Behind the circuit boards of a small quadcopter, two upright plates join the low beam to the high one. One of them also carries the video antenna. Distances are aft of the craft's centre, heights from the ground.

Needed:
- a stand on the low beam: top face at height 6.5, slot 6.9 x 1.7 mm at 26 in 1.5 mm plate, M1.4 x 4 screw from below, nut 3 mm across flats
- a seat for the high beam's tongue, 6.7 x 1.5 mm and 1.2 mm long, at 23.1 and height 39.25, with an M1.4 screw
- clearance to the rear propeller: axis at 62, diameter 76, blades at heights 21.5 to 26, the plate 10 mm beside the axis; the arms give on landing
- clearance to the boards, which end at 17.2 in line with the plates
- a hold for two cords, at heights 32.9 and 36.9, round a 4.2 mm antenna stalk that stands outside the plate at about 27
- no screening of the antenna; low price; 600 a year.

The cords are what shape the upper half. On a plain edge they would slide, and the antenna would work loose, so the aft edge at 28.2 mm has two notches, 2.4 mm tall and 0.6 mm deep, at the cords' heights.

The leg is set by its neighbours. From 18.5 to 21.7 mm it stays behind the boards and 3.5 mm clear of the blade tips (√(40.3² + 10²) − 38). Under the blades it widens to a foot 12.8 mm long, which steadies the plate and gives room for a tongue and its nut window.

A slot of 6.9 x 1.7 mm takes the high beam's tongue, with relieved corners so that the tongue goes fully in. The top ends at 41.6 mm, just over that slot.

I use phenolic laminate, 1.5 mm thick to fit the low beam's slot. It is cheap, lets radio through and is cut flat in one setting: four small reliefs are drilled 0.8 mm, the rest is routed, and one shape serves left and right.

CAD program (CadQuery, mm):

```python
"""Rear cheek, lying flat: x runs aft from the craft's centre, y is the height from the ground."""

import cadquery as cq

PLATE = 1.5
LOW_Z = 5  # underside of the low beam; the craft stands on the ends of its braces
GAP = 32  # clear between the beams
LOW_TOP = LOW_Z + PLATE
HIGH_Z = LOW_TOP + GAP
SLOT_L, SLOT_W = 6.9, 1.7  # 0.2 of play each way
TONGUE_L, TONGUE_H = 6.7, 1.2  # 0.3 short of the far face, so that the washer seats on the plate
SCREW_WAY = 1.5
NUT_SEAT, NUT_ROOM, NUT_WAY = 0.8, 1.8, 2.96  # shoulder to nut, height and width of its window; the nut is pushed in, and stays
RELIEF = 0.55  # corner reliefs for the 1 mm cutter
DRILLED_RELIEF = 0.4  # beside the nut's seat and the tongue's root, where a cutter would take the bearing faces away
SEAT_W, ROOT_RELIEF_AT = 2.7, (0.37, 0.14)  # the flat under the nut, and a relief's centre from the tongue's root
HEAD_AT, FOOT_AT = 23.1, 26  # screws into the high beam and up through the low beam
LEG_BACK, LEG_FRONT = 18.5, 21.7  # 3.5 clear of the blade tips, for the arms' give on landing
LEG = [(18, 41.6, 0.8), (18, 38, 2), (LEG_BACK, 35.8, 3), (LEG_BACK, LOW_TOP, 0), (31.3, LOW_TOP, 0), (31.3, 7.6, 1), (LEG_FRONT, 16.4, 5)]
TAIL_END, TAIL_NOTCH, ANTENNA_CORD_Z = 28.2, (0.6, 2.4), (32.9, 36.9)  # notches that keep the antenna's two hitches in place
TAIL = [(LEG_FRONT, 27.4, 2), (TAIL_END, 30.4, 1.5), (TAIL_END, 41.6, 2.5)]  # the aft edge above the blades


def rounded(corners):
    """A polygon of (x, y, radius) corners."""
    shape = cq.Workplane("XY").polyline([c[:2] for c in corners]).close().extrude(PLATE)
    for x, y, radius in corners:
        if radius:
            shape = shape.edges(cq.selectors.NearestToPointSelector((x, y, PLATE / 2))).fillet(radius)
    return shape


def slot():
    """The slot for a tongue, along x, with a relief in each corner."""
    outline = (
        cq.Sketch()
        .rect(SLOT_L, SLOT_W)
        .rarray(SLOT_L - 2 * RELIEF, SLOT_W, 2, 2)
        .circle(RELIEF)
        .reset()
        .clean()
    )
    return cq.Workplane("XY").placeSketch(outline).extrude(PLATE)


def tongue():
    """A tongue that stands toward -y from a shoulder on the x axis."""
    half = TONGUE_L / 2
    return rounded([(-half, 0, 0), (-half, -TONGUE_H, 0.3), (half, -TONGUE_H, 0.3), (half, 0, 0)])


def nut_window():
    """What is cut away at a tongue: the screw's way, the nut's window, and the reliefs."""
    half, low, top = NUT_WAY / 2, NUT_SEAT + DRILLED_RELIEF, NUT_SEAT + NUT_ROOM
    screw_way = cq.Workplane("XY").rect(SCREW_WAY, 2 * (TONGUE_H + 0.2)).extrude(PLATE)
    window = rounded([(-half, low, 0), (half, low, 0), (half, top, RELIEF), (-half, top, RELIEF)])
    seat = (
        cq.Workplane("XY")
        .center(0, low)
        .slot2D(SEAT_W + 2 * DRILLED_RELIEF, 2 * DRILLED_RELIEF)
        .extrude(PLATE)
    )
    roots = (
        cq.Workplane("XY")
        .pushPoints([(side * (TONGUE_L / 2 + ROOT_RELIEF_AT[0]), -ROOT_RELIEF_AT[1]) for side in (-1, 1)])
        .circle(DRILLED_RELIEF)
        .extrude(PLATE)
    )
    return screw_way.union(window).union(seat).union(roots)


def cheek_outline(top):
    """A cheek with its foot's tongue and the slot for the high beam."""
    return (
        rounded(LEG + top)
        .union(tongue().translate((FOOT_AT, LOW_TOP, 0)))
        .cut(nut_window().translate((FOOT_AT, LOW_TOP, 0)))
        .cut(slot().translate((HEAD_AT, HIGH_Z + PLATE / 2, 0)))
    )


notches = (
    cq.Workplane("XY")
    .pushPoints([(TAIL_END, z) for z in ANTENNA_CORD_Z])
    .slot2D(TAIL_NOTCH[1], 2 * TAIL_NOTCH[0], 90)
    .extrude(PLATE)
)

result = cheek_outline(TAIL).cut(notches)
```
